The foot of a suction pool cleaner stands on the floor, wears, and lets in all the water. Datum: its centre on the floor, z up.

- It mounts under a flange 122 mm across, from z = 20 to 23.4 mm (22.8 mm at its left and right edges, as the top slopes down to each side), with a flat 58 mm ahead of the centre. It must not turn on it.
- The body's underside lies at z = 26.4 mm.
- The suction mouth opens at z = 20 mm: an oval about 57 x 80 mm, longer fore and aft. Parts in it reach down to z = 12 mm within 25 mm of the centre.
- A soft disc turns on the foot. Its hub has a 98 mm bore, is 110 mm outside and 5 mm high, and starts at z = 11.5 mm.
- Pass 6 m³/h with leaves, even when worn.
- Don't mark vinyl liners.
- The owner changes foot and disc by hand.
- 30,000 a year.

It must be soft on a liner, resist wear and clip on by hand, so I mould it in TPU of 90 Shore A. That is soft enough for the hooks to strip from the mould.

Six hooks reach 2.4 mm over the flange, 0.2 to 0.6 mm clear of its sloping top, and a key meets its flat. The top ends at z = 26 mm, just under the body.

The disc's hub lies in a groove 96 mm across and 6 mm high, with 1 mm of play each way. The lip below is 107 mm, so the hub stretches by 9% to pass it and then stays.

The sole is a ring 102 mm across. Eight openings cut through it, about 1,550 mm² in all, so the water enters at 1.1 m/s. Six are 9 mm high and still 6 mm after 3 mm of wear. The front and rear ones are 30 x 12 mm, for leaves. Above the sole the bore widens to 88 mm and takes in the whole mouth.

The part in FreeCAD (millimetres):

```python
"""Foot pad. The wearing sole round the mouth, with the disc's groove."""

import math
import FreeCAD as App
import Part
from FreeCAD import Vector

CHAMFER = 0.5
HUB_Z = 11.5
FOOT_R, FOOT_TOP_Z = 66, 26
FOOT_BORE_R, FOOT_WAIST_R, FOOT_LIP_R, GROOVE_TOP_Z = 44, 48, 53.5, 17.5
SOLE_R, SOLE_BORE_R, SOLE_T, SOLE_TOE_T = 51, 36, 5.5, 3.5  # it stands on 1,370 mm2
CLIPS, CLIP_ARC, CLIP_REACH = 6, 15, 2.4  # they hook over the flange
SLOTS, SLOT_W, SLOT_H, SLOT_SIDE = 8, 18, 9, 82
LEAF_GATE_W, LEAF_GATE_H = 30, 12  # the front and the rear slot reach up to the disc's hub
FLANGE_R = 61
FLANGE_FLAT_Y = 58
FLANGE_Z = 20
FLANGE_T = 3.4

ORIGIN, AXIS_Z = Vector(0, 0, 0), Vector(0, 0, 1)


def profile(*corners):
    """A section of (radius, height) corners, to be revolved about z."""
    points = [Vector(r, 0, z) for r, z in corners]
    return Part.Face(Part.makePolygon(points + points[:1]))


def foot_bore():
    """The room over the sole's toes, which leads to the mouth."""
    return profile((0, SOLE_TOE_T), (SOLE_BORE_R, SOLE_TOE_T), (FOOT_BORE_R, SOLE_T), (FOOT_BORE_R + 0.3, FLANGE_Z), (0, FLANGE_Z))


def foot_slots():
    """The ways in through the sole: a tall gate for leaves at the front and at the rear, and three slots on each side."""
    slots = []
    for k in range(SLOTS):
        width, height = (SLOT_W, SLOT_H) if k % (SLOTS // 2) else (LEAF_GATE_W, LEAF_GATE_H)
        top = width / 2 - height / math.tan(math.radians(SLOT_SIDE))
        section = profile((-width / 2, 0), (width / 2, 0), (top, height), (-top, height))
        section.translate(Vector(0, -(SOLE_BORE_R - 4), 0))
        slot = section.extrude(Vector(0, -(FOOT_R - SOLE_BORE_R), 0))
        slots.append(slot.rotated(ORIGIN, AXIS_Z, k * 360 / SLOTS))
    return slots


flange_top, recess = FLANGE_Z + FLANGE_T, FLANGE_R + 0.1
pad = profile((SOLE_BORE_R + CHAMFER, 0), (SOLE_R - 1, 0), (SOLE_R, 2), (SOLE_R + 0.2, HUB_Z - 5), (FOOT_LIP_R, HUB_Z - 2.5),
              (FOOT_LIP_R, HUB_Z - 1), (FOOT_LIP_R - 1, HUB_Z), (FOOT_WAIST_R, HUB_Z), (FOOT_WAIST_R, GROOVE_TOP_Z),
              (FOOT_R - 3, GROOVE_TOP_Z + 0.3), (FOOT_R, FLANGE_Z + 0.5), (FOOT_R, FOOT_TOP_Z - 1), (FOOT_R - 1, FOOT_TOP_Z),
              (recess + 0.2, FOOT_TOP_Z), (recess, FLANGE_Z), (SOLE_BORE_R, FLANGE_Z), (SOLE_BORE_R, SOLE_TOE_T)).revolve(ORIGIN, AXIS_Z, 360)
pad = pad.cut(foot_bore().revolve(ORIGIN, AXIS_Z, 360)).removeSplitter()

hook = profile((recess + 1, flange_top), (recess + 1, FOOT_TOP_Z), (recess - 0.2, FOOT_TOP_Z),
               (FLANGE_R - CLIP_REACH, flange_top + 0.8), (FLANGE_R - CLIP_REACH, flange_top))
for k in range(CLIPS):
    clip = hook.rotated(ORIGIN, AXIS_Z, k * 360 / CLIPS - CLIP_ARC / 2).revolve(ORIGIN, AXIS_Z, CLIP_ARC)
    pad = pad.fuse(clip).removeSplitter()

# key for the flange's flat
key_w = 2 * math.sqrt(FLANGE_R ** 2 - FLANGE_FLAT_Y ** 2)
key = Part.makeBox(key_w, recess - FLANGE_FLAT_Y, FLANGE_T, Vector(-key_w / 2, FLANGE_FLAT_Y + 0.1, FLANGE_Z))
pad = pad.fuse(key).removeSplitter()

pad = pad.cut(foot_slots()).removeSplitter()

result = pad
Part.show(result)
```
